A hot split chamber of about 55 kg stands partly on two upright posts above a welded base, and each post must be able to take 600 N alone. Take the top of the 5 mm base deck as datum. The deck has a 22 mm hole for the post, and 55 mm of free height below the datum. The chamber rests through a 3 mm bearer with a 14 mm hole, whose underside is at 444 mm. The bearer lies on the chamber's 2 mm floor, which has a 28 mm hole for the post. That height must be adjustable by 2 mm either way to take up welding error. Between deck and chamber, clamp collars of 25 mm bore grip the post at any height, to hold a plate with 26 mm holes. The room is a dry laboratory. Yearly need: 120.

The collars set the diameter: 25 mm bar, ground to 24.96 mm so that they slide and grip. Strength is no issue, as 600 N on the 16.4 mm neck is 3 MPa. Stainless 304 needs no coating, which the collars would scrape off.

The post is turned with a shoulder at each end, 428 mm apart. The foot is M20, 48 mm long, and passes the 22 mm hole. One nut above the deck sets the height and one below locks it. The lower shoulder stands 16 mm above the deck; a 3 mm washer and a 10 mm thin nut leave 3 mm to go down, and there is thread to go up.

A relief 5 mm wide ends the thread at the shoulder. On top, a 12 mm spigot 8 mm long locates the bearer with 1 mm of play all round, while the shoulder carries the weight.

The part in build123d (millimetres):

```python
"""Long post. Origin on the lower shoulder, 16 above the deck's top; DECK_Z and TOP_Z (the chamber's top) are heights over the room's floor."""

from build123d import *

DECK_Z, TOP_Z = 133, 1295
CHAMBER_H = 720
SHEET = 2
POST_D, POST_THREAD, POST_FOOT, POST_RISE = 25, 20, 48, 16  # foot: length below the shoulder, with the relief; rise: shoulder over the deck
SPIGOT_D, SPIGOT_L = 12, 8  # in a bearer on the chamber's floor
LONG_POST_L = TOP_Z - CHAMBER_H + SHEET - DECK_Z - POST_RISE
RELIEF, POST_LEAD, BAR_PLAY = {16: (13, 4), 20: (16.4, 5)}, 2, 0.04  # thread reliefs: diameter, width; end chamfers; ground off the bright bar


def turned(profile, mode=Mode.ADD):
    """A closed outline of (radius, z), revolved about z."""
    with BuildSketch(Plane.XZ) as section:
        Polygon(*profile, align=None)
    revolve(section.sketch, Axis.Z, mode=mode)


def post_end(d, length):
    """Outline from a post's shoulder at z = 0 to the tip of its end; a thread has a relief at the shoulder."""
    r, (neck, width) = (POST_D - BAR_PLAY) / 2, RELIEF.get(d, (d, 0))
    relief = [(neck / 2, width), (d / 2, width)] if width else []
    return [(r, -0.5), (r - 0.5, 0), (neck / 2, 0), *relief, (d / 2, length - POST_LEAD), (d / 2 - POST_LEAD, length), (0, length)]


def post(length, top_d, top_l):
    """Shoulder to shoulder from z = 0, with a threaded foot and a smaller end on top."""
    turned([*[(r, -z) for r, z in post_end(POST_THREAD, POST_FOOT)[::-1]], *[(r, length + z) for r, z in post_end(top_d, top_l)]])


with BuildPart() as p:
    post(LONG_POST_L, SPIGOT_D, SPIGOT_L)

result = p.part
```
